A plate with hose holders stands above a robot's arm housing on four spacers, and we need those spacers, 40 a year. The housing's cast pads and the plate's underside are parallel and 44 mm apart. The pads are 30 mm wide.

An M8 screw passes through the 6 mm plate and each spacer into the pad, drawn up to 10 kN. The hoses pull sideways on the plate with up to 150 N in all. The spacers ride on the moving elbow, so keep them light. All four must be equally long, or the plate will be bent when the screws are tightened.

The spacer is squeezed by its screw and does little else, so a plain tube is enough. I turn it from 6061-T6 bar, which is light; turning leaves the end faces square to the bore.

The bore is 9 mm, the normal clearance for M8. With 14 mm outside, and 0.5 mm broken off the outer edges, each end face still has π × (6.5² − 4.5²) = 69 mm². The screw's 10 kN presses on it with 145 MPa, about half of what the alloy bears before it yields. The screw should not be drawn much tighter.

The length is 44 mm. All four are faced to the same stop, so that they match each other. Sideways, friction under the clamped faces holds the 150 N easily.

CAD program (FreeCAD, mm):

```python
"""Post."""

import FreeCAD as App
import Part
from FreeCAD import Vector

CLEAR = {3: 3.4, 4: 4.5, 5: 5.5, 6: 6.6, 8: 9, 10: 11, 12: 13.5, 16: 17.5, 20: 22}
LEAD = 0.5  # chamfer on the two outer edges; the bore's edges are drawn square and only deburred
POST_H = 44


def profile(points):
    """The half section of a turned shape, through (r, z) or (r, z, chamfer)."""
    out = []
    for before, p, after in zip(points[-1:] + points, points, points[1:] + points[:1]):
        here = Vector(p[0], 0, p[1])
        if len(p) > 2:
            for q in (before, after):
                out.append(here + (Vector(q[0], 0, q[1]) - here).normalize() * p[2])
        else:
            out.append(here)
    return Part.Face(Part.makePolygon(out + out[:1]))


def turn(points):
    return profile(points).revolve(Vector(0, 0, 0), Vector(0, 0, 1), 360)


post = turn([(CLEAR[8] / 2, 0), (7, 0, LEAD), (7, POST_H, LEAD), (CLEAR[8] / 2, POST_H)])

result = post
Part.show(result)
```
